An underwater crawler carries each rubber track on a hollow beam, open below. This part is the beam's right half; a mirrored half meets it on the track's middle plane. Datum: sprocket axis, x forward, z up, y from the middle plane.

- Start at the end plate, x 162, and cover the idler's guides, which end at x 955.
- Three roller units, 152 mm long, fit between the two halves' walls. Their M10 screws are at x 270, 464 and 658, z −67. Each wall carries up to 1,250 N at one screw.
- The idler, 244 mm across and 24 wide, sits at x 900, z 0 and moves back 45 mm: 30 mm to fit the track and 15 mm on its recoil spring.
- Track horns at y 15 to 35 reach inward to 102 mm from the idler's axis.
- With the idler drawn back to x 870, the track turns round it at 122 mm radius, and at 133 mm beyond y 68.
- A grease gun must reach a nipple at x 507, z 18.
- Fresh water and silt. 80 a year.

The beam must hold rollers, let the idler and horns through its top, and stay inside the track. It is 4 mm stainless 304, laser-cut and bent once.

A one-piece channel would be 160 mm wide with 182 mm legs. Legs longer than the web run into the punch at the second bend, so the beam is split along its top.

The idler's slot reaches 20 mm from the seam, 8 mm clear of the rim, and starts at x 750. With the idler the full 45 mm back, at x 855, its rim crosses the sheet's underside at x 768. For the horns it widens to 41 mm, 6 mm clear.

At the nose the top is cut back and the wall's corner drops to z 76. That corner is 130 mm from the drawn-back idler's axis, 3 mm inside the track.

A roller screw's 1,250 N on 10 × 4 mm gives 31 MPa. An 85 × 45 mm window serves the nipple. The wall's free edges are broken by 0.3 mm.

The part in FreeCAD (millimetres):

```python
"""Right beam half."""

import math
import FreeCAD as App
import Part
from FreeCAD import Vector

CLEAR = {3: 3.2, 4: 4.5, 5: 5.5, 6: 6.6, 8: 9, 10: 11, 12: 13.5}
EDGE_BREAK = 0.3  # ISO 13715: the free edges of pieces that are not tumbled are broken by so much
TRACK_WIDTH = 180
TREAD_R = 122
TRACK_WING = [(59, TREAD_R), (68, 133), (TRACK_WIDTH / 2, 137)]  # y, r: outside the rollers' paths the inner face falls away to a thin edge
HORN_Y = 25
HORN_WIDTH = 20
BEAM_REAR, BEAM_FRONT, BEAM_LOW, BEAM_TOP, BEAM_WIDTH, BEAM_T, BEAM_BEND = 162, 975, -92, 90, 160, 4, 6
BEAM_NOSE = (70, 47)
NOSE_NOTCH, NOSE_DROP = (30, 14), 4  # top and bend end so far behind the nose, and the wall's corner drops, to clear the drawn-back track by at least 3 mm
WINDOW_AT, WINDOW_SIZE = (510, 27), (85, 45)
ROLLER_X = (270, 464, 658)
ROLLER_D = 110
ROLLER_Z = ROLLER_D / 2 - TREAD_R
IDLER_RIM = 24
X = Vector(1, 0, 0)


def bent_section(x, corners, t, radius):
    """The section of a bent sheet, from the corners of its middle line."""
    (y0, z0), (y1, z1), (y2, z2) = corners  # level first, then upright
    out = math.copysign(1, y1 - y0)
    r_in, r_out = radius, radius + t
    cy, cz = y1 - out * (radius + t / 2), z1 - (radius + t / 2)
    k = math.sqrt(0.5)

    def bend(r):
        return Vector(x, cy, cz + r), Vector(x, cy + out * k * r, cz + k * r), Vector(x, cy + out * r, cz)

    outer, inner = bend(r_out), bend(r_in)
    top_out, top_in = Vector(x, y0, z0 + t / 2), Vector(x, y0, z0 - t / 2)
    foot_out, foot_in = Vector(x, y2 + out * t / 2, z2), Vector(x, y2 - out * t / 2, z2)
    edges = [
        Part.LineSegment(top_out, outer[0]),
        Part.Arc(*outer),
        Part.LineSegment(outer[2], foot_out),
        Part.LineSegment(foot_out, foot_in),
        Part.LineSegment(foot_in, inner[2]),
        Part.Arc(inner[2], inner[1], inner[0]),
        Part.LineSegment(inner[0], top_in),
        Part.LineSegment(top_in, top_out),
    ]
    return Part.Face(Part.Wire([e.toShape() for e in edges]))


def rounded_block(length, width, height, radius):
    """A block centred on the Z axis, standing on XY, with rounded upright edges."""
    block = Part.makeBox(length, width, height, Vector(-length / 2, -width / 2, 0))
    upright = [e for e in block.Edges if abs(e.CenterOfMass.z - height / 2) < 1e-6]
    return block.makeFillet(radius, upright)


def side_prism(*points):
    """A prism through the wall, from its x, z outline."""
    outline = [Vector(x, 0, z) for x, z in points]
    return Part.Face(Part.makePolygon(outline + outline[:1])).extrude(Vector(0, side * BEAM_WIDTH, 0))


side = -1

y, z = side * (BEAM_WIDTH - BEAM_T) / 2, BEAM_TOP - BEAM_T / 2
notch, wall = BEAM_FRONT - NOSE_NOTCH[1], BEAM_TOP - BEAM_BEND - BEAM_T
part = bent_section(BEAM_REAR, [(0, z), (y, z), (y, BEAM_LOW)], BEAM_T, BEAM_BEND).extrude(X * (BEAM_FRONT - BEAM_REAR))

part = part.cut(side_prism((BEAM_FRONT - BEAM_NOSE[0], BEAM_LOW), (BEAM_FRONT, BEAM_LOW), (BEAM_FRONT, BEAM_LOW + BEAM_NOSE[1])))
part = part.cut(side_prism((notch, wall - 1), (BEAM_FRONT, wall - NOSE_DROP), (BEAM_FRONT, BEAM_TOP), (notch, BEAM_TOP)))
window = rounded_block(*WINDOW_SIZE, 2 * BEAM_T, 8)
window.Placement = App.Placement(Vector(WINDOW_AT[0], y + BEAM_T, WINDOW_AT[1]), App.Rotation(X, 90))
part = part.cut(window)
for x in ROLLER_X:
    part = part.cut(Part.makeCylinder(CLEAR[10] / 2, BEAM_WIDTH, Vector(x, 0, ROLLER_Z), Vector(0, side, 0)))

for length, width, radius in (
    (450, IDLER_RIM + 16, 10),
    (160, 2 * HORN_Y + HORN_WIDTH + 12, 10),  # the track's horns pass here
    (2 * NOSE_NOTCH[0], 2 * TRACK_WING[1][0] + 2, 4),
):
    part = part.cut(rounded_block(length, width, BEAM_T, radius).translated(Vector(BEAM_FRONT, 0, BEAM_TOP - BEAM_T)))
part = part.removeSplitter()

# the wall's foot, nose and window
free = [
    e for e in part.Edges
    if not e.isClosed()
    and abs(abs(e.CenterOfMass.y - y) - BEAM_T / 2) < 1e-3
    and e.CenterOfMass.x > BEAM_REAR + 1
    and e.CenterOfMass.z < wall - NOSE_DROP
]
part = part.makeChamfer(EDGE_BREAK, free)

result = part
Part.show(result)
```
